An electric gripper holds heavy steel discs by their rims. This arm links a sliding jaw to the upright post that touches the disc. Datum: middle of the jaw; x outward, z = 0 on the jaw's face, the post below.

- Jaw: 56 mm long; M4 threads at x = ±6.5 and ±19.5; centring sleeves 6 mm in diameter, 5 mm long, at x = ±19.5, half in each piece.
- Post: axis at x = 75.5, shoulder at z = -37, with a spigot 12 mm across and 24 mm long above it. A 5 mm cross bolt passes through it along y at z = -22.
- Load: 520 N outward, at z = -62.5.
- A fixed plate lies at z = -21 under the arm's inner end. Where the innermost screw of each closed arm stands, it has a notch of 5.5 mm radius, for the screw's head hangs below the arm.
- Three arms, 120° apart, close until their jaws' middles are 34 mm from the centre.
- Swarf and coolant. 1,200 a year.

Pushed outward far below the jaw, the arm is bent more than pulled. The fixed plate allows 21 mm of depth, and the arm uses 20. At 15 mm width, less a 4.5 mm screw hole, 520 N x 52.5 mm / 700 mm³ gives about 40 MPa. Steel is chosen for stiffness, and 42CrMo4 for knocks from discs; it is milled from pre-hardened bar and phosphated.

At the outer end the arm grows into a knuckle, 25 mm square and 37 mm deep, so that the post's 12 mm bore has 6.5 mm of wall. The bore is 26 mm deep, 2 mm more than the spigot, and the post seats on its shoulder. A 10 mm radius joins arm and knuckle underneath.

Two sleeve seats at the outermost screws place the arm, and four M4 screws hold it. The inner end has 4 mm corners cut off, toward its neighbours. The knuckle's outer edges are chamfered by 5 mm.

The model, in OpenSCAD:

```openscad
// Finger. X runs outward from the jaw's middle; z = 0 lies on the jaw.

$fn = 96;
eps = 0.01;

FINGER_LENGTH = 100;
Z_JAW = FINGER_LENGTH;
JAW_AT = 51;
JAW_HOLES = [for (k = [0:3]) 13 * (k - 1.5)];
BLANK_D = 235;
FINGER_W = 15;
FINGER_H = 20;
FINGER_TAIL = 27;
FINGER_BLEND = 10;
KNUCKLE = 25;
KNUCKLE_H = 37;
KNUCKLE_CHAMFER = 5;
KNUCKLE_ROUND = 8;
POST_FLAT = 5;
PAD_T = 4;
POST_R = BLANK_D / 2 + PAD_T + POST_FLAT;
POST_X = POST_R - JAW_AT;  // from the jaw's middle
POST_BORE = [12, 24 + 2];  // diameter, depth
Z_CROSS_BOLT = 78;
CROSS_BOLT_D = 5.2;
FINGER_SLEEVE = [4.3, 6, 5];
CLEAR_M4 = 4.5;
CUTTER_R = 8.5;

inner = POST_X - KNUCKLE / 2;
outer = POST_X + KNUCKLE / 2;

// Cuts upward from z = 0
module hole(d, depth, lead_in = 0) {
    translate([0, 0, -eps])
        cylinder(d = d, h = depth + eps);
    if (lead_in > 0)
        translate([0, 0, -eps])
            cylinder(r1 = d / 2 + lead_in + eps, r2 = d / 2, h = lead_in + eps);
}

// Takes half of a centring sleeve.
module sleeve_seat(sleeve) {
    hole(sleeve[1], sleeve[2] / 2 + 0.1, lead_in = 0.3);
}

// Side view of the full-height block, drawn in at the top and the outer end
module side(inset, width) {
    rotate([90, 0, 0])
        linear_extrude(width, center = true)
            hull() {
                polygon([
                    [-FINGER_TAIL - 1, -inset],
                    [-FINGER_TAIL - 1, -KNUCKLE_H],
                    [outer - inset, -KNUCKLE_H]
                ]);
                translate([outer - KNUCKLE_ROUND, -KNUCKLE_ROUND])
                    circle(KNUCKLE_ROUND - inset);
            }
}

// The chamfers run up the knuckle's outer edges, round its shoulder and along its top
module block() {
    hull() {
        side(0, KNUCKLE - 2 * KNUCKLE_CHAMFER);
        side(KNUCKLE_CHAMFER, KNUCKLE);
    }
}

// The space below the finger, inward of the knuckle
module underside() {
    rotate([90, 0, 0])
        linear_extrude(KNUCKLE + 2, center = true)
            hull() {
                translate([inner - FINGER_BLEND, -FINGER_H - FINGER_BLEND])
                    circle(FINGER_BLEND);
                polygon([
                    [-FINGER_TAIL - 2, -FINGER_H],
                    [-FINGER_TAIL - 2, -KNUCKLE_H - 10],
                    [inner, -KNUCKLE_H - 10]
                ]);
            }
}

module plan() {
    w = FINGER_W / 2;
    k = KNUCKLE / 2;
    c = KNUCKLE_CHAMFER;
    blend_x = inner - CUTTER_R * tan(22.5);
    half = concat(
        [[-FINGER_TAIL, w - 4], [-FINGER_TAIL + 4, w]],
        [for (i = [0:12]) let (a = -90 + i * 45 / 12)
            [blend_x + CUTTER_R * cos(a), w + CUTTER_R + CUTTER_R * sin(a)]],  // the cutter's radius
        [[inner + c + 1, k + 1], [outer + 1, k + 1]]
    );
    polygon(concat(
        [for (p = half) [p[0], -p[1]]],
        [for (i = [len(half) - 1:-1:0]) half[i]]
    ));
}

difference() {
    intersection() {
        block();
        translate([0, 0, -KNUCKLE_H - 1])
            linear_extrude(KNUCKLE_H + 2)
                plan();
    }
    underside();

    for (x = JAW_HOLES)
        translate([x, 0, 0])
            rotate([180, 0, 0])
                hole(CLEAR_M4, FINGER_H + 1);

    for (x = [JAW_HOLES[0], JAW_HOLES[3]])
        translate([x, 0, 0])
            rotate([180, 0, 0])
                sleeve_seat(FINGER_SLEEVE);

    translate([POST_X, 0, -KNUCKLE_H])
        hole(POST_BORE[0], POST_BORE[1], lead_in = 0.5);

    translate([POST_X, KNUCKLE / 2, Z_CROSS_BOLT - Z_JAW])
        rotate([90, 0, 0])
            hole(CROSS_BOLT_D, KNUCKLE + 1);
}
```
